- Connects the air hose of an exercise glove to the clinic's cabinet, and is pulled out by hand after each session.
- Datum: the socket's outer face, z into the socket.
- Socket: 8 mm bore, 12 mm deep. A sprung latch, 1.8 mm thick, is centred at z = 3 mm and closes to 6.6 mm across.
- Seal: a bought O-ring, 5.5 mm inside with a 1.5 mm cord, working against the bore.
- Hose: soft polyurethane, 6 mm outside and 4 mm inside, pushed on at the other end without a clamp.
- Air: 1.8 bar, 2.0 at most. The supply feeds five actuators at once, so the passage should be as wide as the hose allows.
- Indoors, dry. 30 a year.

At 2.0 bar the air pushes the plug out with 0.2 N/mm² × 50 mm² = 10 N, which the latch must hold. Acetal is strong enough, slides well in the socket and turns cleanly; at 30 a year, turning from bar needs no mould.

The spigot is 7.9 mm across and 11 mm long, so it stops short of the socket's floor. The latch drops into a groove 2 mm wide and 6.5 mm across, centred 3 mm from the grip. A second groove, 5.6 mm across at 7.8 mm, leaves 1.2 mm for the 1.5 mm cord: a squeeze of 20%.

The bore is 3 mm. That leaves 1.3 mm of wall under the ring and 0.7 mm at the barb's root. The barb's 4.8 mm crest stretches the hose by 20%, and its tip is chamfered to 3.6 mm to enter the 4 mm bore. A 10 mm grip gives the fingers a hold.

The plug pushes the latch open with a 1 mm chamfer on the spigot's end. The latch closes to 6.6 mm, and the chamfer brings the end to 5.9 mm, so it enters with 0.35 mm a side to spare. A 0.5 mm chamfer would leave the end 6.9 mm across, and it would butt on the latch by 0.15 mm a side. The grip has only 0.5 mm, or it would lose the shoulder that stops it at the socket's face.

The model, in build123d:

```python
"""Hose plug. The grip stands on z = 0, with the barb below it and the spigot above; the socket's outer face comes at z = 5"""

from build123d import *

BARB_D = 4.2
BARB_CREST = 4.7
BARB_TIP = 3.8
BARB_CONE = 3
HOSE_BARB, HOSE_BORE = (4.4, 4.8, 4.2), 3  # root, crest and tip
HOSE_LEAD_IN = 0.3  # the chamfer on that tip enters the hose's bore
PLUG_BARB_L, GRIP_D, GRIP_L, SPIGOT_D, SPIGOT_L = 8, 10, 5, 7.9, 11  # fits an 8 mm socket
ORING_AT = 7.8
ORING_GROOVE_D = 5.6
GROOVE_W = 2
LATCH_AT, LATCH_D = 3, 6.5
GRIP_CHAMFER, SPIGOT_CHAMFER = 0.5, 1  # the spigot's end must enter the latch, which closes to 6.6
MIN_Z = (Align.CENTER, Align.CENTER, Align.MIN)


def barb(length, root=BARB_D, crest=BARB_CREST, tip=BARB_TIP):
    """A hose barb along z."""
    with BuildPart() as part:
        with BuildSketch(Plane.XZ):
            Polygon((0, 0), (root / 2, 0), (root / 2, length - BARB_CONE), (crest / 2, length - BARB_CONE), (tip / 2, length), (0, length), align=None)
        revolve(axis=Axis.Z)
    return part.part


def hose_barb(length):
    """The barb for the air hose, with its lead-in."""
    blank = barb(length, *HOSE_BARB)
    with BuildPart() as part:
        add(blank)
        chamfer(part.faces().sort_by(Axis.Z)[-1].edges(), HOSE_LEAD_IN)
    return part.part


hose_end = hose_barb(PLUG_BARB_L)
with BuildPart() as part:
    Cylinder(GRIP_D / 2, GRIP_L, align=MIN_Z)
    chamfer(part.edges().filter_by(GeomType.CIRCLE), GRIP_CHAMFER)
    Cylinder(SPIGOT_D / 2, GRIP_L + SPIGOT_L, align=MIN_Z)
    chamfer(part.edges().sort_by(Axis.Z)[-1], SPIGOT_CHAMFER)
    with BuildSketch(Plane.XZ):
        with Locations((LATCH_D / 2, GRIP_L + LATCH_AT), (ORING_GROOVE_D / 2, GRIP_L + ORING_AT)):
            Rectangle(SPIGOT_D, GROOVE_W, align=(Align.MIN, Align.CENTER))
    revolve(axis=Axis.Z, mode=Mode.SUBTRACT)
    add(Rot(180, 0, 0) * hose_end)
    Cylinder(HOSE_BORE / 2, 4 * SPIGOT_L, mode=Mode.SUBTRACT)

result = part.part
```
